- Closes the rear of a spring balancer's barrel and lets a fitter take the spring load off its pins.
- Datum: the barrel's rear face, 372 mm across, with a centring bore 318 mm x 6 mm deep and eight M10 threads on a 344 mm circle.
- Inside, a 306 mm piston comes to 7 mm in front of the datum. Its rod end, with a nut 42 mm over corners, comes to 24 mm behind it, on the axis.
- In service the springs don't load the lid. For fitting, an M16 x 1.5 screw on the axis pushes on the rod end with about 17 kN. Afterwards a 10 mm long plug takes its place.
- Dusty hall; the inside is greased.
- 200 a year.

Two things shape this lid: room for the rod end, and the fitter's 17 kN. A pocket 70 mm wide and 28 mm deep behind the datum leaves 4 mm behind the rod. A boss 130 mm across, which ends 43 mm behind the datum, surrounds it and leaves 15 mm of metal for the M16 x 1.5 thread, more than the plug needs.

The disc is 16 mm thick at the screws and 21 mm across the spigot, which is solid from its rim to the pocket. Taken as strips held only at the boss, it sees 17,000 x 107 / 408 = 4,460 N mm per mm of boss edge, or 61 MPa in the 21 mm there. The real disc is stiffer, and C45 carries that. Each of the eight screws takes 2.1 kN.

A spigot of 317.8 mm centres the lid, so the screw meets the rod squarely. It is 5 mm long, which leaves 2 mm to the piston. Everything is round about one axis, so the lid is turned in two chuckings, drilled and painted.

The part in CadQuery (millimetres):

```python
"""Balancer lid."""

import cadquery as cq

CLEARANCE = {3: 3.4, 4: 4.5, 5: 5.5, 6: 6.6, 8: 9, 10: 11, 12: 13.5, 16: 17.5}
EASY = 0.2
LID_R = 186
PLUG_THREAD = 16
LID_SPIGOT = 318
LID_BOSS = 43

spigot_r = (LID_SPIGOT - EASY) / 2

# Half section as (radius, z), with 1 mm chamfers
profile = [
    (0, -LID_BOSS),
    (64, -LID_BOSS),
    (65, 1 - LID_BOSS),
    (65, -16),
    (LID_R - 1, -16),
    (LID_R, -15),
    (LID_R, -1),
    (LID_R - 1, 0),
    (spigot_r, 0),
    (spigot_r, 4),
    (spigot_r - 1, 5),
    (36, 5),
    (35, 4),
    (35, -28),
    (0, -28),
]
lid = cq.Workplane("XZ").polyline(profile).close().revolve(360, (0, 0, 0), (0, 1, 0))

# Lid screws
screws = (
    cq.Workplane("XY")
    .polarArray(344 / 2, 22.5, 360, 8)
    .circle(CLEARANCE[10] / 2)
    .extrude(-16)
)

# Plug hole through the floor of the boss
plug = (
    cq.Workplane("XY", origin=(0, 0, -LID_BOSS))
    .circle(PLUG_THREAD / 2)
    .extrude(LID_BOSS - 28)
)

result = lid.cut(screws).cut(plug)
```
